Background: in a robot's turning carrier, this upright joins two round plates and holds the guide rail that keeps a lifting column from rotating.

Datum: column axis, a radial plane through it, along which all radii are measured, and the lower plate's top face.
- The upper plate lies 534 mm higher. On a line 14.0 mm off the plane, both plates have M6 screw holes at radii 65 and 77 mm and 4 mm dowels at 54 and 88 mm.
- Rail: 15 mm wide, centred at radius 83.5 mm, its base 7.1 mm off the plane; nine M4 screws at 60 mm pitch, centred in height.
- Cam follower: 8 mm stud at radius 56.1 mm, height 498 mm, its shoulder 6.1 mm off the plane. The stud is 20 mm long, with a nut 6.8 mm high.
- Room: between radii 47.6 and 106 mm.
- Loads square to the rail's base: 240 N in service, 2.4 kN at an emergency stop. The follower takes 0.8 kN.
- 150 a year.

The emergency stop sizes the section. With the load at mid height, 2.4 kN on a 534 mm span gives about 100 MPa at the middle screw hole if the ends hold firmly, and twice that if they give. A 44.45 x 15.875 mm bar of 6061-T6 stays below its yield of about 276 MPa either way, without counting the rail's help.

The bar is milled square at both ends, since its length sets the plates parallel. Each end has two M6 threads and two dowel holes. A seat 1 mm deep gives the rail a shoulder to lie against, so its straightness comes from one cut.

The follower's stud is too short for the full thickness plus its nut. A notch 3 mm deep behind it leaves 12.9 mm of metal, and the nut gets its full thread.

The model, in FreeCAD:

```python
"""Rail bar. The rail lies against the shoulder of a milled seat.

x = 0 lies at radius 48.5, y = 0 lies 6.1 off the radial plane, and z = 0 is the lower plate's top face.
SUPPORT_Z, DRIVE_Z and FOLLOWER_Z are heights from the robot's underside, 76 below that face."""

import math
import FreeCAD as App
import Part
from FreeCAD import Vector

SLIP = 0.03  # of a dowel in the piece that is set down on it
POINT = 140  # drill point
THREAD = {3: (0.5, 2.5), 4: (0.7, 3.3), 5: (0.8, 4.2), 6: (1, 5)}  # pitch, core hole
PLATE_T = 12
SUPPORT_Z = 64
DRIVE_Z = 610
SUPPORT_TOP = SUPPORT_Z + PLATE_T
BAR_X = 48.5
BAR_W = 44.45
BAR_T = 15.875
BAR_SCREW_X = (65, 77)
BAR_DOWEL, BAR_DOWEL_X = (4, 12), (54, 88)
ROLLER_D = 19
STUD_D = 8
NUT_NOTCH = (19, 3)
FOLLOWER_Z = (574, 647)
RAIL_X = 83.5
RAIL_SEAT = 1
RAIL_W = 15
RAIL_PITCH = 60
RAIL_SCREW_COUNT = 9
COLUMN_D = 95.25
TRACK_DEPTH = 1
TRACK_R = COLUMN_D / 2 - TRACK_DEPTH


def on(points, z):
    """Places on a face that looks up, each with the direction into the material."""
    return [(Vector(x, y, z), Vector(0, 0, -1)) for x, y in points]


def under(points, z):
    """Places on a face that looks down, each with the direction into the material."""
    return [(Vector(x, y, z), Vector(0, 0, 1)) for x, y in points]


RAIL_SCREWS = [(k - RAIL_SCREW_COUNT // 2) * RAIL_PITCH for k in range(RAIL_SCREW_COUNT)]


def cuboid(x0, x1, y0, y1, z0, z1):
    return Part.makeBox(x1 - x0, y1 - y0, z1 - z0, Vector(x0, y0, z0))


def holes(shape, places, d, depth):
    for point, inward in places:
        shape = shape.cut(Part.makeCylinder(d / 2, depth, point, inward))
    return shape


def drilled(shape, places, d, depth):
    """Blind holes that end in the drill's point."""
    shape = holes(shape, places, d, depth)
    tip = d / 2 / math.tan(math.radians(POINT / 2))
    for point, inward in places:
        shape = shape.cut(Part.makeCone(d / 2, 0, tip, point + inward * depth, inward))
    return shape


def tapped(shape, places, size, depth):
    """Blind threads, with two pitches of core hole under them."""
    pitch, core = THREAD[size]
    shape = holes(shape, places, size, depth)
    return drilled(shape, places, core, depth + 2 * pitch)


def dowelled(shape, places, dowel, fit):
    """Blind holes for half a dowel's length."""
    return drilled(shape, places, dowel[0] + fit, dowel[1] / 2 + 1)


BAR_HOLES, BAR_PIN_HOLES = ([(x - BAR_X, BAR_T / 2) for x in xs] for xs in (BAR_SCREW_X, BAR_DOWEL_X))
BAR_L = DRIVE_Z - SUPPORT_TOP
ROLLER_X = TRACK_R + ROLLER_D / 2


def follower_seat(shape, z):
    """The stud's hole, and a notch behind it for its nut."""
    x, r = ROLLER_X - BAR_X, NUT_NOTCH[0] / 2
    shape = holes(shape, [(Vector(x, BAR_T, z), Vector(0, -1, 0))], STUD_D, BAR_T)
    sides = Part.makePolygon([
        Vector(x, BAR_T, z + r),
        Vector(0, BAR_T, z + r),
        Vector(0, BAR_T, z - r),
        Vector(x, BAR_T, z - r),
    ])
    end = Part.Arc(Vector(x, BAR_T, z - r), Vector(x + r, BAR_T, z), Vector(x, BAR_T, z + r)).toShape()
    notch = Part.Face(Part.Wire(sides.Edges + [end]))
    return shape.cut(notch.extrude(Vector(0, -NUT_NOTCH[1], 0)))


def upright_bar():
    """The bar without the rail's seat and screw holes."""
    shape = cuboid(0, BAR_W, 0, BAR_T, 0, BAR_L)
    shape = tapped(shape, on(BAR_HOLES, BAR_L) + under(BAR_HOLES, 0), 6, 17)
    shape = dowelled(shape, on(BAR_PIN_HOLES, BAR_L) + under(BAR_PIN_HOLES, 0), BAR_DOWEL, SLIP)
    return follower_seat(shape, FOLLOWER_Z[0] - SUPPORT_TOP)


bar = upright_bar()
bar = bar.cut(cuboid(RAIL_X - RAIL_W / 2 - BAR_X, BAR_W, 0, RAIL_SEAT, 0, BAR_L))
rail_places = [(Vector(RAIL_X - BAR_X, RAIL_SEAT, BAR_L / 2 + z), Vector(0, 1, 0)) for z in RAIL_SCREWS]
bar = holes(bar, rail_places, 4, BAR_T)

result = bar.removeSplitter()
Part.show(result)
```
